A pneumatic film clamp stands on the floor beside a pallet conveyor and needs a foundation. From the conveyor's centreline, the conveyor's feet reach out to 647 mm. The clamp's hood covers 680 to 885 mm and runs 430 mm each way along the line. Inside it, an upright plate, 12 mm thick and 220 mm long, stands in the middle at 758 to 770 mm and carries the jaws. Film pulls the jaws toward the conveyor with about 50 N, up to 793 mm above the floor. The floor anchors are M12 and must be reachable with the hood on. Sixty a year.

This is a flat foot that holds the jaw plate upright and spreads a small tipping load. It is laser-cut from 8 mm S235, welded to the upright plate and painted.

The outline is 355 × 860 mm. It starts at 680 mm, 33 mm clear of the conveyor's feet, and follows the hood's length. On the far side it runs on to 1,035 mm, 150 mm past the hood, so that both anchors lie in the open at 995 mm, 380 mm either side of the middle.

The film tips the clamp about its conveyor-side edge with 50 × 0.79 = 40 N·m. The anchors are 315 mm from that edge, so they share only about 130 N.

Two windows, 150 × 270 mm, lie under the hood on either side of the upright plate and take out 5 kg. The strip between them stays whole where the plate is welded.

CAD program (OpenSCAD, mm):

```openscad
// Clamp base.

$fn = 96;

SIDES = [-1, 1];
CLEAR_12 = 13.5;  // ISO 273 medium
CLAMP_X = [680, 885];
CLAMP_HALF = 430;
CLAMP_BASE_X = 1035;
CLAMP_BASE_THICK = 8;
CLAMP_WEB_HALF = 110;
CLAMP_BASE_WINDOW = [150, 270];  // under the hood
WINDOW_CORNER = 20;
CORNER = 3;

module rounded_rectangle(size, radius) {
    offset(r = radius)
        square([size[0] - 2 * radius, size[1] - 2 * radius], center = true);
}

// Flat plate on z = 0.
module clamp_base() {
    linear_extrude(height = CLAMP_BASE_THICK)
        difference() {
            translate([(CLAMP_X[0] + CLAMP_BASE_X) / 2, 0])
                rounded_rectangle([CLAMP_BASE_X - CLAMP_X[0], 2 * CLAMP_HALF], CORNER);

            for (s = SIDES) {
                // anchors
                translate([CLAMP_BASE_X - 40, s * (CLAMP_HALF - 50)])
                    circle(d = CLEAR_12);

                // windows
                translate([(CLAMP_X[0] + CLAMP_X[1]) / 2, s * (CLAMP_HALF + CLAMP_WEB_HALF) / 2])
                    rounded_rectangle(CLAMP_BASE_WINDOW, WINDOW_CORNER);
            }
        }
}

clamp_base();
```
